A sheet-metal box full of cold air is screwed against the back plate of a cabinet cooler. The joint between them must keep room air out to IP54, and the plate should sweat little where the box covers it. Positions are in mm, across from the unit's centre line (right positive) and up from its underside.

- Box: 1 mm edges facing the plate, outside -21 to 138 across, floor 30 up, closed by a deck at 180 up
- Two 9 mm spacers, at -1 and 127 across, 52.5 up, stop the box 2 mm from the plate
- Foam here works at 25 to 40% squeeze
- Air outlet in the plate: 21.5 to 112.5 across, 58 to 139 up; keep it clear
- Evaporator feet and a gutter lie directly on the plate, -7 to 133 across, from 133 up
- Air near 5 °C and moisture, day and night
- 3,000 a year

The spacers set the gap at 2 mm, so 3 mm foam is squeezed by a third where the box's edges sink in. The foam is closed-cell, which keeps water and air out, and adhesive, so it stays on the plate while the box is offered up.

One die-cut piece does two jobs. Under the box's edges it seals, reaching 1.4 mm beyond them at the sides and 2.5 mm below, so a slightly displaced box still lands on foam. Below and beside the outlet it stays wide and covers most of the plate, which the cold air would otherwise chill until it sweats.

The outlet's cut is 110 mm wide and leaves 0.5 mm at the sill. Above 133 mm the piece opens to 141 mm wide, so the evaporator's feet and the gutter sit on steel. That makes it a U, with no joint along the bottom. Two 9 mm holes fit round the spacers. The strip beside the right foot is 5.9 mm wide, enough to handle without tearing.

The part in CadQuery (millimetres):

```python
"""Box seal."""

import cadquery as cq

FLANGE = 15
SIDES = (-1, 1)
OUTLET, OUTLET_AT = (91, 81), (67, 98.5)
COLD_X = 63
COIL_SCREWS = [(COLD_X + s * 64, 168.5) for s in SIDES]
BOX_SCREWS = [(x, 52.5) for x, _ in COIL_SCREWS]
THIN_FOAM = 3
SPACER = (9, 4.3, 2)
DECK_Z = 180
BOX_LEFT = -21
BOX_RIGHT = 138
BOX_FOOT = 30
DECK_X = (BOX_LEFT - 1.4, BOX_RIGHT + 1.4)
EVAPORATOR, EVAPORATOR_AT = (6, 110), (COLD_X, -68, 153)  # tubes a row, finned length
GUTTER_Z = EVAPORATOR_AT[2] - 20


def span(u0, u1, v0, v1):
    return [(u0, v0), (u1, v0), (u1, v1), (u0, v1)]


result = (
    cq.Workplane("XY")
    .polyline(span(*DECK_X, BOX_FOOT - 2.5, DECK_Z))
    .close()
    .extrude(THIN_FOAM)
    .moveTo(COLD_X, GUTTER_Z + DECK_Z / 2)
    .rect(EVAPORATOR[1] + 2 * FLANGE + 1, DECK_Z)
    .cutBlind(THIN_FOAM)
    .moveTo(COLD_X, OUTLET_AT[1])
    .rect(EVAPORATOR[1], OUTLET[1] + 1)
    .cutBlind(THIN_FOAM)
    .pushPoints(BOX_SCREWS)
    .circle(SPACER[0] / 2)
    .cutBlind(THIN_FOAM)
)
```
